On the front of the robot's white left shoulder we want a black ornament that looks like a cluster of three lamps in a frame. It does nothing else, but a child must not be able to pick it off.

Datum: the shoulder's axis, x from the robot's middle, z up. The shoulder has a teardrop recess, sunk 0.4 mm into a surface that bulges to about 24 mm ahead of the shell's joint and falls away above, below and, most steeply, toward the outer side. The recess is cut only down to 17.15 mm ahead of the joint; along its outer edge, from about z = -12 to 7, the surface lies lower than that, down to 16.1 mm, and nothing is sunk there. Its corners, before a 0.12 mm gap all round, with radii in brackets: (42, -15) [2.6], (45.6, -11.6) [6], (52.2, 6) [14], (52.2, 17) [6], (38.6, 17) [6], (37.6, 5) [14], (38.8, -11.6) [6]. The shell is ABS, 1.6 mm thick, with 2.66 mm holes through it, square to the joint, at (43.5, 12) and (44.5, -1).

Indoor use, handling only. 200,000 a year.

A separate black moulding gives a clean colour edge that masked paint on a curved shell would not. It is ABS like the shell, so solvent cement bonds the two.

The back follows the floor of the recess with 0.06 mm left for cement, and the edge sits below the shell's surface, where a fingernail finds no gap to lift. For that the piece's side wall starts 14 mm ahead of the joint. Along the outer side the shell lies as low as 16.1 mm, so a wall that started at 17.2 mm would overhang it with up to 1.1 mm open underneath, and a child could pick at it. The recess has to go as deep: the shell's designer is asked to start its side walls 13.95 mm ahead of the joint instead of 17.15 mm, so that the 0.4 mm recess runs on under the whole edge. Without that the piece meets the unsunk strip and does not seat. Two 2.6 mm pegs drop into the holes. They place the piece and pass right through the wall, which adds bonded area.

The front also follows the shoulder's curve. A rim 1.4 mm wide stands 1.5 mm above the shell, and the field inside it is 0.35 mm lower. On that field sit three domes with radii of 4.2, 3.6 and 2.7 mm, shrinking toward the teardrop's point. Each is set square to the surface under it and rises 2.1 mm above the shell, so it shows over the rim. The walls draw straight forward, along the pegs, so the mould needs no slides. The domes lean up to 28° outward, and flanks that only tapered 10° would leave undercuts of about 0.06 mm on their outer sides. There the flanks are therefore trimmed along the draw, with 1° of draft down to the field.

The part in CadQuery (millimetres):

```python
"""Left insert."""

import math
import cadquery as cq


def tan(degrees):
    return math.tan(math.radians(degrees))


def polar(r, degrees, centre=(0, 0)):
    return centre[0] + r * math.cos(math.radians(degrees)), centre[1] + r * math.sin(math.radians(degrees))


def both(*points):
    """A symmetric outline from one half of it."""
    return [*points, *((-x, y) for x, y in reversed(points) if x)]


DRAFT, PIN_DRAFT = 1, 0.6  # degrees: the shoulder's skin has 1.5 times the first; this piece's domes have the first, its edge the second, its pegs none
GROOVE = 0.4
FRONT = cq.Plane.named("XZ")
POD = ((-23.4, 35.5, 42, 4.5, 5, 0.55), (-22, 33, 45, 9.5, 11.5, 0.58), (-15.5, 31, 47.5, 16.2, 20, 0.6), (-4, 30.5, 51, 21, 24, 0.6), (8, 30.5, 56, 21, 24.3, 0.6), (17.5, 31.5, 59.6, 16.5, 21.3, 0.6),
       (23.8, 35.5, 56.5, 9.5, 13, 0.57), (25.8, 42, 51, 4.5, 5, 0.55))
INSERT = [(42, -15, 2.6), (45.6, -11.6, 6), (52.2, 6, 14), (52.2, 17, 6), (38.6, 17, 6), (37.6, 5, 14), (38.8, -11.6, 6)]
INSERT_H, INSERT_FLOOR, INSERT_DOMES = 1.5, 14, [((45.3, 10.4), 4.2), ((44.1, 2), 3.6), ((42.8, -5.2), 2.7)]  # the side wall starts below the recess's floor all round
INSERT_PEGS = [(43.5, 12), (44.5, -1)]
INSERT_PEG_D = 2.6


def last_up_to(values, x):
    """The index of the last of the rising values that is not above x."""
    return sum(v <= x for v in values) - 1


def stations(rows, grow, count=22):
    """Evenly spaced rows on a smooth curve that rounds off the given ones, moved out by grow."""
    for _ in range(5):
        rows = [rows[0], *(tuple(u + (v - u) * t for u, v in zip(a, b)) for a, b in zip(rows, rows[1:]) for t in (0.25, 0.75)), rows[-1]]
    xs = [r[0] for r in rows]

    def row_at(x):
        k = min(max(last_up_to(xs, x), 0), len(xs) - 2)
        t = min(max((x - xs[k]) / (xs[k + 1] - xs[k]), 0), 1)
        return [u + (v - u) * t for u, v in zip(rows[k], rows[k + 1])]

    fine, ball = [], [polar(grow, 180 * k / 24) for k in range(25)]
    for k in range(201):
        x = xs[0] - grow + (xs[-1] - xs[0] + 2 * grow) * (1 - math.cos(math.pi * k / 200)) / 2
        near = [(row_at(x + along), out) for along, out in ball if xs[0] - 1e-6 <= x + along <= xs[-1] + 1e-6]
        reach = lambda i, way: way * (max if grow > 0 else min)(way * r[i] + out for r, out in near)
        fine.append((x, reach(1, -1), reach(2, 1), reach(3, 1), reach(4, 1), row_at(x)[5]) if grow <= 0 else (x, *(v + grow * way for v, way in zip(row_at(x)[1:5], (-1, 1, 1, 1))), row_at(x)[5]))
    run = [0]
    for a, b in zip(fine, fine[1:]):
        run.append(run[-1] + math.hypot(b[0] - a[0], max(abs(v - u) for u, v in zip(a[1:5], b[1:5]))))
    spots = [(min(last_up_to(run, s := run[-1] * k / (count - 1)), 199), s) for k in range(count)]
    return [tuple(u + (v - u) * (s - run[k]) / (run[k + 1] - run[k]) for u, v in zip(fine[k], fine[k + 1])) for k, s in spots]


def hull(rows, side, grow=0.0):
    """Half of a skin, along x, on that side of the seam z = 0. It reaches a little past the seam, and every face has draft."""
    rows, wires = stations(rows, grow), []
    middle, half_length, past = (rows[0][0] + rows[-1][0]) / 2, (rows[-1][0] - rows[0][0]) / 2, 0.6 - 0.12 * grow
    for x, y0, y1, above, below, full in rows:
        y, half, high = (y0 + y1) / 2, (y1 - y0) / 2, (above if side > 0 else below) + past
        flank = half - min(tan(1.5 * DRAFT) * full * high, half * (1 - full) / 2)
        poles = both((half, 0), (flank, full * high), (full * half, high))
        p = [cq.Vector(x - (x - middle) / half_length * tan(1.5 * DRAFT) * h, y + u, side * (h - past)) for u, h in poles]
        # two cubic arcs that meet smoothly at the crown
        arch = cq.Edge.makeSpline(
            [p[0], (p[2] + p[3]) * 0.5, p[5]],
            tangents=[(p[1] - p[0]) * 6, (p[3] - p[2]) * 3, (p[5] - p[4]) * 6],
            parameters=[0, 0.5, 1],
            scale=False,
        )
        wires.append(cq.Wire.assembleEdges([arch, cq.Edge.makeLine(p[5], p[0])]))
    return cq.Solid.makeLoft(wires)


def inset(points, by):
    """A polygon with every side moved in."""
    pairs = list(zip(points, [*points[1:], points[0]]))
    hand = math.copysign(1, sum(a[0] * b[1] - a[1] * b[0] for a, b in pairs))
    inward = [cq.Vector(a[1] - b[1], b[0] - a[0]).normalized() * hand for a, b in pairs]
    moved = []
    for p, m, n in zip(points, [inward[-1], *inward], inward):
        corner = cq.Vector(p[0], p[1]) + (m + n) * (by / (1 + m.dot(n)))
        moved.append((corner.x, corner.y, *p[2:]))
    return moved


def outline(points):
    """A closed wire through corners (x, y) or (x, y, radius)."""
    arcs = []
    for before, corner, after in zip([points[-1], *points], points, [*points[1:], points[0]]):
        p, radius = cq.Vector(corner[0], corner[1]), corner[2] if len(corner) > 2 else 0
        u, v = cq.Vector(before[0], before[1]) - p, cq.Vector(after[0], after[1]) - p
        half = u.getAngle(v) / 2
        leg = min(radius / math.tan(half), 0.48 * u.Length, 0.48 * v.Length)
        u, v = u.normalized(), v.normalized()
        arcs.append([p + u * leg, p + (u + v).normalized() * (leg * (1 - math.sin(half)) / math.cos(half)), p + v * leg] if leg > 0.01 else [p])
    edges = []
    for arc, following in zip(arcs, [*arcs[1:], arcs[0]]):
        edges += [cq.Edge.makeThreePointArc(*arc)] if len(arc) > 1 else []
        edges.append(cq.Edge.makeLine(arc[-1], following[0]))
    return cq.Wire.assembleEdges(edges)


def prism(plane, points, start, end, draft=DRAFT):
    """An outline on the plane, extruded from start to end; it narrows by the draft on its way."""
    first = outline(points).moved(cq.Location((0, 0, start)))
    if draft:
        by = tan(draft) * abs(end - start)
        last = outline(inset(points, by)).moved(cq.Location((0, 0, end)))
        solid = cq.Solid.makeLoft([first, last], True)
    else:
        solid = cq.Solid.extrudeLinear(first, [], cq.Vector(0, 0, end - start))
    return solid.moved(plane.location)


def post(plane, at, d, start, end, draft=PIN_DRAFT):
    """A round boss or core pin square to the plane: d across at start, narrowing by the draft toward end."""
    base, way = cq.Vector(*at, start), cq.Vector(0, 0, math.copysign(1, end - start))
    length = abs(end - start)
    if draft:
        solid = cq.Solid.makeCone(d / 2, d / 2 - tan(draft) * length, length, base, way)
    else:
        solid = cq.Solid.makeCylinder(d / 2, length, base, way)
    return solid.moved(plane.location)


def turned(plane, profile):
    """A profile of (along, radius) or (along, radius, corner radius) revolved about the plane's x axis."""
    points = [(profile[0][0], 0), *profile, (profile[-1][0], 0)]
    origin, axis = cq.Vector(0, 0, 0), cq.Vector(1, 0, 0)
    wire = outline(points).rotate(origin, axis, -80)
    return cq.Solid.revolve(wire, [], 360, origin, axis).moved(plane.location)


def rise(skin, at):
    """How far in front of the XZ plane the skin lies, over that place."""
    x, z = at
    line = cq.Edge.makeLine(cq.Vector(x, 0, z), cq.Vector(x, -60, z))
    return max((-v.Y for v in line.intersect(skin).Vertices()), default=0)


def pod_skin(side, grow=0.0):
    return hull(POD, -side, grow).moved(cq.Plane((0, 0, 0), (0, 0, 1), (0, 1, 0)).location)


def insert_outline(by):
    return [(x, z, r - by) for x, z, r in inset(INSERT, by)]


def make_left_insert():
    """The black teardrop: a raised rim round three domes."""
    skin = pod_skin(1)
    top = lambda at: rise(skin, at)
    recess = cq.Workplane(obj=prism(FRONT, insert_outline(1.4), 4, 35, 0)).cut(pod_skin(1, INSERT_H - 0.35))
    ornament = (
        cq.Workplane(obj=pod_skin(1, INSERT_H))
        .intersect(prism(FRONT, INSERT, INSERT_FLOOR, 30, PIN_DRAFT))
        .cut(recess)
    )
    for at, r in INSERT_DOMES:
        foot = cq.Vector(at[0], -top(at), at[1])
        slope = cq.Vector(top((at[0] - 1, at[1])) - top((at[0] + 1, at[1])), -2, top((at[0], at[1] - 1)) - top((at[0], at[1] + 1)))
        dome = turned(
            cq.Plane(foot, slope, slope.cross(cq.Vector(1, 0, 0))),
            [(-1.5, r + 2), (INSERT_H - 0.2, r - 0.2, 1.5), (INSERT_H + 0.45, r / 2, 6), (INSERT_H + 0.6, 0.3)],
        )
        # trimmed along the draw, as it leans
        ornament = ornament.union(cq.Workplane(obj=dome).intersect(post(FRONT, at, 2 * r, top(at) - 3, top(at) + 4, DRAFT)))
    ornament = ornament.cut(pod_skin(1, 0.06 - GROOVE))
    for at in INSERT_PEGS:
        ornament = ornament.union(post(FRONT, at, INSERT_PEG_D, top(at) + 0.3, top(at) - 2.9, 0))
    return ornament


result = make_left_insert()
```
